Please design the piece that holds a battery pack down in a trap's electronics room. Heights are from the floor, distances from the pack's centre.

The pack is 75.2 mm wide and weighs 195 g. Its top must be held at 20.8 mm, which squeezes a soft pad underneath. Two plastic bosses, 10 mm high, stand 47.6 mm to either side. Each takes a 2.9 mm tapping screw with a 5.5 mm head. Ribs beside the pack leave a gap 30 mm long, centred on it, for anything that comes down its sides.

During service the whole room is turned over, so the pack then hangs on this piece. Temperatures reach 69 °C, and the pad's pressure must last for years. The pack must come out with a screwdriver. Yearly need: 2,000.

Years of steady pressure at 69 °C would make a plastic strap creep, so I use 1 mm stainless steel, laser-cut and bent four times into a hat shape.

The crown's underside is 10.8 mm above the feet. With the feet on 10 mm bosses, that holds the pack's top at 20.8 mm, so the bends set the pad's squeeze, however hard the screws are driven. The legs stand 1 mm clear of the pack on each side.

At 16 mm wide, the strap passes through the 30 mm gap between the ribs with 7 mm to spare at each edge. The feet are 15 mm long, with 3.8 mm holes 47.6 mm from the centre. That is loose on a 2.9 mm screw, to allow for bending error, yet well covered by its 5.5 mm head.

Inside bend radii equal the 1 mm thickness, and the feet's outer corners are rounded to 2 mm.

CAD program (CadQuery, mm):

```python
"""Battery strap. A hat section; z = 0 is the underside of its feet."""

import cadquery as cq

CELL_D = 18.8
CELLS = 4
PACK_W = CELLS * CELL_D
PAD_FITTED = 2
STRAP_T, STRAP_W, STRAP_R, STRAP_FOOT, STRAP_BOSS_H = 1, 16, 1, 15, 10
STRAP_LEG = PACK_W / 2 + 1
STRAP_HOLE_AT, STRAP_HOLE_D, STRAP_CORNER_R = STRAP_LEG + 9, 3.8, 2
PACK_TOP = PAD_FITTED + CELL_D

crown, leg, toe = PACK_TOP - STRAP_BOSS_H, STRAP_LEG, STRAP_LEG + STRAP_FOOT
half = [(leg, crown), (leg, 0), (toe, 0), (toe, STRAP_T), (leg + STRAP_T, STRAP_T), (leg + STRAP_T, crown + STRAP_T)]


def at(*spots):
    return lambda e: any(abs(abs(e.Center().x) - x) + abs(e.Center().z - z) < 0.01 for x, z in spots)


strap = (
    cq.Workplane("XZ")
    .polyline(half + [(-x, z) for x, z in reversed(half)])
    .close()
    .extrude(STRAP_W / 2, both=True)
)
strap = strap.edges("|Y").filter(at(half[0], half[4])).fillet(STRAP_R)
strap = strap.edges("|Y").filter(at(half[1], half[5])).fillet(STRAP_R + STRAP_T)
strap = strap.edges("|Z").filter(lambda e: abs(e.Center().x) > toe - 0.1).fillet(STRAP_CORNER_R)

holes = (
    cq.Workplane("XY")
    .pushPoints([(-STRAP_HOLE_AT, 0), (STRAP_HOLE_AT, 0)])
    .circle(STRAP_HOLE_D / 2)
    .extrude(2 * STRAP_T, both=True)
)

result = strap.cut(holes)
```
